Air for the electronics enters the body at its left rear corner. Your piece covers that inlet.

Axes: x left from the centreline, y rearward from the axle, z up from the floor. The shell's window faces the rear, x 122 to 172 and z 312 to 368, and has a foam filter pressed into it. Half of the fan's flow comes in here, 1.7 litres a second, and the fan is weak, so keep the air under 2.5 m/s. Fingers must not reach the foam, and rain should mostly run past.

A service cover ends at x 94 and has to come off freely. You may wrap round the corner on to the flank, forward to y 270, between z 260 and 400. The skin is curved there and is painted plastic. 100 a year.

At 2.5 m/s the flow needs 680 mm² of opening. Six upright slots, 3 mm wide and 44 high, give 792 mm² and a speed of 2.1 m/s. Three millimetres keeps fingers out, and water runs down the 5 mm bars between the slots. All six lie within the shell's window.

The cover wraps the corner and has to follow a skin that curves both ways. Sintered PA12 does that without a tool. It is 2.35 mm thick over 0.15 mm for adhesive, and is smoothed and painted.

The inner edge stops at x 98, 4 mm from the service cover, which can then be lifted straight off. On the flank are three slanted slots. They open on to solid shell and are only for looks. The outline's corners on the flank are rounded to 8 mm. The two at the inner edge, at about z 281 and z 385, are rounded to 8 mm too, as seen from behind. The cover stands 2.5 mm off the skin there, and square corners could catch a sleeve.

The model, in build123d:

```python
"""Rear vent left."""

import math
from functools import cache
from build123d import *

TAPE = 0.15
WAIST_Z = 215
WAIST_RISE = 5
SHOULDER_Z, SHOULDER_RISE, DECK_Z = 353, 24.5, 359
WAIST = [(0, -218), (71, -215), (158, -198), (218, -156), (233, -58), (238, 60), (243, 189), (241, 318), (211, 435), (109, 505), (0, 520)]
SHOULDER = [(0, -201), (66, -199), (141, -187), (194, -146), (216, -56), (218, 54), (215, 155), (208, 252), (182, 343), (98, 411), (0, 428)]
DECK = [(0, -188), (62, -186), (134, -175), (183, -139), (205, -55), (207, 54), (204, 154), (197, 250), (173, 336), (94, 400), (0, 417)]
TUCK_SHARE = [0, 0, 0, 0, 0, 0, 0.4, 1, 1, 1, 1]  # how much each station takes of the tail's hollow flare
TUCK = [(0, 0), (0.08, 0.15), (0.16, 0.38), (0.27, 0.58), (0.4, 0.7), (0.52, 0.77), (0.64, 0.83), (0.76, 0.885), (0.88, 0.94), (1, 1)]  # share of height, share of lean
VENT = [(308, 385), (292, 328), (284, 299), (298, 275), (370, 272), (540, 286), (540, 385)]
WAIST_PLANE = Plane((0, 0, WAIST_Z)).rotated((WAIST_RISE, 0, 0))
DECK_PLANE = Plane((0, 0, DECK_Z)).rotated((SHOULDER_RISE, 0, 0))


def height(plane, y):
    return plane.origin.Z - (y - plane.origin.Y) * plane.z_dir.Y / plane.z_dir.Z


def ring(half, level=None):
    """Points of the fair closed curve that a half control polygon steers, from the tail round; level gives z from x and y."""
    poles = [Vector(*p) for p in half[::-1]] + [Vector(-p[0], *p[1:]) for p in half[1:-1]]
    points = []
    for k in range(len(poles)):
        a, b, c, d = (poles[(k + i) % len(poles)] for i in (-1, 0, 1, 2))
        points += [(a + b * 4 + c) / 6, (a + b * 23 + c * 23 + d) / 48]
    return [Vector(p.X, p.Y, level(p.X, p.Y)) for p in points] if level else points


def on_plane(plane, lift=0):
    return lambda x, y: height(plane, y) + lift


def quarters(points):
    """The closed spline through a ring's points, as four edges: left, front, right, rear."""
    count = len(points)
    slope = lambda j: sum(((points[(j + k) % count] - points[j - k]) * -3 * (math.sqrt(3) - 2) ** k for k in range(1, 12)), Vector())
    cuts = [count // 8, 3 * count // 8, 5 * count // 8, 7 * count // 8, 9 * count // 8]
    return [Edge.make_spline([points[j % count] for j in range(a, b + 1)], [slope(a), slope(b % count)], parameters=list(range(a, b + 1)), scale=False) for a, b in zip(cuts, cuts[1:])]


def hull(bands, out, bottom, top):
    """A solid through bands of rings: smooth inside a band, creased between two, and grown by out.
    Each end is (normal, moves): an end that doesn't move stays in its plane."""
    def normal(band, k, j):
        along = band[k][(j + 1) % len(band[k])] - band[k][j - 1]
        if k == 0 and len(band) > 3:
            return (band[1][j] * 18 - band[0][j] * 11 - band[2][j] * 9 + band[3][j] * 2).cross(along).normalized()
        return (band[min(k + 1, len(band) - 1)][j] - band[max(k - 1, 0)][j]).cross(along).normalized()

    def grown(b, k, j):
        own = normal(bands[b], k, j)
        if k == 0:
            other, moves = (normal(bands[b - 1], len(bands[b - 1]) - 1, j), True) if b else bottom
        elif k == len(bands[b]) - 1:
            other, moves = (normal(bands[b + 1], 0, j), True) if b + 1 < len(bands) else top
        else:
            other, moves = own, True
        cos = own.dot(other)
        return bands[b][k][j] + ((own + other) / (1 + cos) if moves else (own - other * cos) / (1 - cos * cos)) * out

    count = len(bands[0][0])
    loops = [[quarters([grown(b, k, j) for j in range(count)]) for k in range(len(band))] for b, band in enumerate(bands)]
    walls = [face for band in loops for face in Shell.make_loft([Wire(loop) for loop in band]).faces()]
    shell = Shell([Face(Wire(loops[0][0])), *walls, Face(Wire(loops[-1][-1]))])
    solid = Solid(shell)
    return solid if solid.volume > 0 else Solid(-shell)


def across(points, x0=-400, x1=400, radius=0):
    """A side-view outline (y, z), drawn across the robot."""
    with BuildPart() as p:
        with BuildSketch(Plane.YZ.offset(x0)) as s:
            Polygon(*points, align=None)
            if radius:
                fillet(s.vertices(), radius)
        extrude(amount=x1 - x0, dir=(1, 0, 0))
    return p.part


def along(points, y0, y1, radius=0):
    """A front-view outline (x, z), drawn along the robot."""
    with BuildPart() as p:
        with BuildSketch(Plane.XZ.offset(-y0)) as s:
            Polygon(*points, align=None)
            if radius:
                fillet(s.vertices(), radius)
        extrude(amount=y1 - y0, dir=(0, 1, 0))
    return p.part


def patch(skin, inner, outer, region):
    """The layer of a skin between two offsets, inside a region."""
    with BuildPart() as p:
        add(region)
        add(skin(outer), mode=Mode.INTERSECT)
        add(skin(inner), mode=Mode.SUBTRACT)
    return p.part


@cache
def body_hull(out=0, drop=6):
    """The silver body without its fenders; it runs on under the waist by drop."""
    waist, shoulder = ring(WAIST, on_plane(WAIST_PLANE, -drop)), ring(SHOULDER, on_plane(DECK_PLANE, SHOULDER_Z - DECK_Z))
    shares = [p.Y for p in ring([(0, s) for s in TUCK_SHARE])]
    wall = [[Vector(a.X + (b.X - a.X) * (f + (g - f) * s), a.Y + (b.Y - a.Y) * (f + (g - f) * s), a.Z + (b.Z - a.Z) * f)
             for a, b, s in zip(waist, shoulder, shares)] for f, g in TUCK]
    with BuildPart() as p:
        add(hull([wall, [shoulder, ring(DECK, on_plane(DECK_PLANE))]], out, (-WAIST_PLANE.z_dir, False), (DECK_PLANE.z_dir, True)))
        fillet([e for e in p.edges() if e.length > 100 and DECK_PLANE.to_local_coords(e @ 0.5).Z > out - 14], 8 + out)  # shoulder and deck edge
    return p.part


# Ends the cover at x 98 and rounds its two corners there, as seen from behind; above and below it clears the outline by 0.1
with BuildPart() as inner_edge:
    add(across([(200, 257.9), (540, 285.9), (540, 385.1), (200, 385.1)], 98, 280))
    fillet(inner_edge.edges().sort_by(SortBy.LENGTH)[-4:], 8)

with BuildPart() as p:
    add(patch(body_hull, TAPE, 2.5, across(VENT, 96, 280, 8)))
    add(inner_edge.part, mode=Mode.INTERSECT)
    for y in (322, 332, 342):
        add(across([(y + 16, 308), (y + 19, 308), (y + 3, 366), (y, 366)], 170, 260), mode=Mode.SUBTRACT)
    for x in range(127, 170, 8):  # air inlet
        add(along([(x, 318), (x + 3, 318), (x + 3, 362), (x, 362)], 300, 560), mode=Mode.SUBTRACT)

result = p.part
```
